The outer support at the low end of a rover's track, on the right as seen from the front, carries the bridge on the idler's axle. Take the idler's axis, on the plane of the rail's and arm's outer faces, as datum. An M10 bolt there shifts 5 mm forwards and back. The arm's M6 slot passes 35.3 mm above and rises rearwards at 22 degrees. The bridge's underside is 149 mm up: a rail 30 mm wide, its slot 15 mm inboard, and a cross beam 30 mm wide, its slot 38.5 mm ahead, both for M6. In a hard stop with full payload the axle pushes up with 1.8 kN. It works in rain and mud; 50 a year.

The push arrives outside the rail but must end beneath it, so the post needs a foot. I laser-cut 4 mm 5052 aluminium, a grade that bends well, and fold it at an inner radius of 5 mm.

The foot takes one screw into the rail and one into the cross beam. The leg is 40 mm wide below and flares to 61.5 mm at the bend, so the bend runs on 3 mm past the beam's screw. The push acts about 7 mm outside the foot's flat: 1.8 kN x 7 mm on 61.5 x 4² / 6 = 164 mm³ gives 77 MPa. Braking also bends the post lengthways; I estimate up to 180 MPa locally, near the metal's yield, so this is the first thing to test.

A relief at the front end of the bend separates it from the flat toe. The bolt's hole is a slot, 10.5 mm high with 10 mm of travel.

The part in build123d (millimetres):

```python
"""Right post, as seen from the rover's front.

The origin is the brief's datum; x points rearwards, y up and z outwards.
The sizes named _Y and _Z and on_arm() are in the rover's frame: y rearwards, z up from the ground.
"""

from functools import cache
from math import cos, radians, sin
from build123d import *

CLEAR = {3: 3.4, 4: 4.5, 5: 5.5, 6: 6.6, 8: 9, 10: 10.5}  # clearance holes by thread
DRIVE_Y, DRIVE_Z = 148, 105
WHEELBASE = 254.5  # from the idler's axis back to the drive axis
IDLER_Y, IDLER_Z = DRIVE_Y - WHEELBASE, 65
TENSION = 5  # the idler's travel each way
PROFILE = 30
ARM_SLOPE = 22
ARM_N = 91
POST_T, POST_W, POST_BELOW = 4, 40, 15
POST_SCREWS_S = (-251, -227)
BEND_R, FOOT_W, FOOT_RELIEF = 5, 28, 5
POST_NOSE, POST_FLARE = 3, (8, 33)  # the outer post's bend runs on so far past the front beam's middle, and its leg flares to it between these depths
BRIDGE_Z = 214  # the bridge's underside, above the ground
BEAM_Y = (-145, 155)
BEAM_FRONT = BEAM_Y[0] - PROFILE / 2


def on_arm(s, n=ARM_N):
    """The y and z of a point that lies s along the arm and n above the drive axis."""
    slope = radians(ARM_SLOPE)
    return DRIVE_Y + s * cos(slope) - n * sin(slope), DRIVE_Z + s * sin(slope) + n * cos(slope)


def less(point, origin):
    return point[0] - origin[0], point[1] - origin[1]


def rounded_outline(points):
    """A sketch through corners (x, y, radius)."""
    with BuildSketch() as sketch:
        Polygon(*[p[:2] for p in points], align=None)
        for x, y, radius in points:
            if radius:
                fillet(sketch.vertices().sort_by_distance((x, y, 0))[0], radius)
    return sketch.sketch


IDLER = (IDLER_Y, IDLER_Z)
BEND_Z = BRIDGE_Z - POST_T - BEND_R  # where an outer post begins to bend into its foot
POST_FRONT, POST_BACK = IDLER_Y - POST_W / 2, IDLER_Y + POST_W / 2
POST_NOSE_Y = BEAM_Y[0] - POST_NOSE


def post_leg(*upper):
    """A post's flat about the idler's axis: its lower end, then the upper corners."""
    with BuildSketch() as leg:
        add(rounded_outline([(-POST_W / 2, -POST_BELOW, 10), (POST_W / 2, -POST_BELOW, 10), *[(*less(p, IDLER), p[2]) for p in upper]]))
        SlotCenterToCenter(2 * TENSION, CLEAR[10], mode=Mode.SUBTRACT)
        with Locations(*[less(on_arm(s), IDLER) for s in POST_SCREWS_S]):
            Circle(CLEAR[6] / 2, mode=Mode.SUBTRACT)
    return leg.sketch


def outer_post_leg():
    return post_leg((POST_BACK, BEND_Z, 0), (POST_NOSE_Y, BEND_Z, 0), (POST_NOSE_Y, BEND_Z - POST_FLARE[0], 10), (POST_FRONT, BEND_Z - POST_FLARE[1], 20))


FOOT_OUT = BEND_R + POST_T
FOOT_IN, FOOT_TOE = FOOT_W - FOOT_OUT, BEAM_FRONT - IDLER_Y
POST_BEND = (POST_NOSE_Y - IDLER_Y, POST_W / 2)
POST_FOOT = [(POST_BEND[0], 0, 0), (POST_BEND[1], 0, 0), (POST_BEND[1], FOOT_IN, 2), (FOOT_TOE, FOOT_IN, 2), (FOOT_TOE, -FOOT_OUT, 2),
             (POST_BEND[0] - FOOT_RELIEF, -FOOT_OUT, 2), (POST_BEND[0] - FOOT_RELIEF, 3, 2), (POST_BEND[0], 3, 2)]
POST_FOOT_HOLES = (0, BEAM_Y[0] - IDLER_Y)


def footed(leg, height, bend, foot, holes):
    """A leg that is bent, at that height, into a foot under the bridge."""
    with BuildPart() as part:
        extrude(leg, amount=POST_T)
        with BuildSketch(Plane.YZ.offset(bend[0])):
            with Locations((height, -BEND_R)):
                Circle(BEND_R + POST_T)
                Circle(BEND_R, mode=Mode.SUBTRACT)
                Rectangle(FOOT_W, FOOT_W, align=Align.MIN, mode=Mode.INTERSECT)
        extrude(amount=bend[1] - bend[0])
        with BuildSketch(Plane((0, height + BEND_R, -BEND_R), x_dir=(1, 0, 0), z_dir=(0, 1, 0))):
            add(rounded_outline(foot))
            with Locations(*[(x, PROFILE / 2 - BEND_R) for x in holes]):
                Circle(CLEAR[6] / 2, mode=Mode.SUBTRACT)
        extrude(amount=POST_T)
    return part.part


@cache
def make_right_post():
    return footed(outer_post_leg(), BEND_Z - IDLER_Z, POST_BEND, POST_FOOT, POST_FOOT_HOLES)


result = make_right_post()
```
